- Lid over the service opening in a drone's roof, above its flight controller. It is opened in the depot with a screwdriver.
- Datum: roof centreline and the flat roof face; y runs rearward.
- Opening: 30 x 88 mm, with corners of 4 mm radius, from y -54 to 34.
- A foam ring surrounds it, from 1.5 to 4 mm outside the edge. It stands 0.3 mm above the roof and must be pressed flush.
- The roof has 1.7 mm pilot bores, 6 mm deep, at (±8, 44) and (0, -62).
- The flat roof is 46 mm wide, starts at y -66.5, and is free back to a button's rim at y 71. Nothing limits the height.
- Dew, short drizzle, -10 to 40 °C. 400 a year.

The lid has to press a foam ring evenly and keep water out, with three screws. It is a PC-ABS moulding, 46 x 119 mm and 2 mm thick, that lies flat on the roof. Its flat underside is also the mould's parting face, and the edges slope at 12°, so the tool needs no slides.

The foam's outer edge lies at y -58 and 38. The screw holes, 2.4 mm wide, lie beyond it at -62 and 44, so none of them leaks into the opening.

A plain plate wouldn't press the foam evenly. Soft foam squeezed flush pushes back at about 20 kPa, which on its 616 mm² makes 12 N. The screws stand 106 mm apart along the lid, and a 2 mm plate held only there would bow by over 2 mm under that load. It would ride up at mid-length, and the foam there would lose most of its 0.3 mm squeeze. So the lid has a closed frame of ribs under it, 12 mm deep and 28 x 86 mm outside, with corners of 3 mm outer radius, which drops into the opening with 1 mm to spare all round and reaches up to the hollow's roof where it crosses the hollow. The same load bows this lid by about 0.1 mm, which leaves the foam 0.2 mm of squeeze at mid-length. The flight controller's top lies 21 mm below the roof face, so the frame clears it by 9 mm. The ribs taper from 1.2 mm at the root to 1 mm at the edge, half a degree a side, so they leave the mould without slides too. Above them, faint sink lines may show in the rear recess, where the plate is thinnest; the sealing face lies outside the frame.

A pad rises 2 mm above the front half. Left solid it would be 4 mm thick and sink as it cools, so it is hollowed from below. The hollow ends at y -55.2, just inside the foam, which starts at -55.5 and keeps a flat face to seal on. The rear half has a 0.4 mm recess with three shallow grooves. The gate can sit under the rear edge.

The model, in CadQuery:

```python
"""Hatch."""

import cadquery as cq

WALL = 2
HATCH = [(20, -66), (23, -60), (23, -42), (21, -37), (21, -26), (23, -21), (23, -16), (20.5, -8), (20.5, 44), (16, 53)]
HATCH_SCREWS, HATCH_GROOVES = [(-8, 44), (8, 44), (0, -62)], [(8 * k, 24) for k in (-1, 0, 1)]
FRAME_DEPTH, FRAME_AT = 12, (0, -10)  # the middle of the roof's opening


def both_sides(half):
    return list(half) + [(-x, y) for x, y in reversed(half)]


def outline(points, radius, inset=0):
    wire = cq.Wire.makePolygon([cq.Vector(x, y, 0) for x, y in points], close=True)
    if inset:
        wire = wire.offset2D(-inset, "intersection")[0]
    return cq.Workplane("XY").newObject([wire.fillet2D(radius, wire.Vertices())]).toPending()


LATCH_GRIP = [(9.5, -57), (6.5, -4)]


def hatch_frame(top):
    """Ribs that stiffen the hatch inside the opening: 28 x 86 outside and 1.2 thick at the roof's face, 1 thick at their lower edge."""
    base = cq.Workplane("XY", origin=(*FRAME_AT, -FRAME_DEPTH))
    outside = cq.Sketch().rect(27.8, 85.8).vertices().fillet(2.9)
    inside = cq.Sketch().rect(25.8, 83.8).vertices().fillet(1.9)
    return (
        base.placeSketch(outside).extrude(FRAME_DEPTH + top, taper=-0.5)
        .cut(base.placeSketch(inside).extrude(FRAME_DEPTH + top, taper=0.5))
    )


def hatch_skin():
    plate = outline(both_sides(HATCH), 1.5).extrude(WALL, taper=12)
    grip = outline(both_sides(LATCH_GRIP), 2).extrude(2, taper=20).translate((0, 0, WALL))
    recess = (
        cq.Workplane("XY", origin=(0, 27, WALL - 0.4))
        .rect(31, 46).extrude(1.4)
        .edges("|Z").fillet(4)
    )
    grooves = (
        cq.Workplane("XY", origin=(0, 0, WALL - 0.8))
        .pushPoints(HATCH_GROOVES).rect(3.5, 33).extrude(0.8)
        .edges("|Z").fillet(1)
    )
    slit = cq.Workplane("XY", origin=(0, -29, WALL + 1.7)).slot2D(18, 0.8, 90).extrude(0.3)
    dimple = cq.Workplane("XY", origin=(0, -20, WALL + 1.4)).circle(2.4 / 2).extrude(0.6)
    screws = cq.Workplane("XY").pushPoints(HATCH_SCREWS).circle(2.4 / 2).extrude(WALL)
    middle = cq.Workplane("XY").center(0, HATCH_SCREWS[0][1]).circle(3 / 2).extrude(WALL)
    return (
        plate.union(grip)
        .cut(recess)
        .cut(grooves)
        .cut(slit)
        .cut(dimple)
        .cut(screws)
        .cut(middle)
        .union(hatch_frame(WALL / 2))  # ends inside the plate, below the grooves
    )


def hatch_room():
    room = outline(both_sides(LATCH_GRIP), 1, 1.8).extrude(2, taper=20)
    return room.cut(hatch_frame(WALL + 1))  # the frame crosses the hollow at its full height


result = hatch_skin().cut(hatch_room())
```
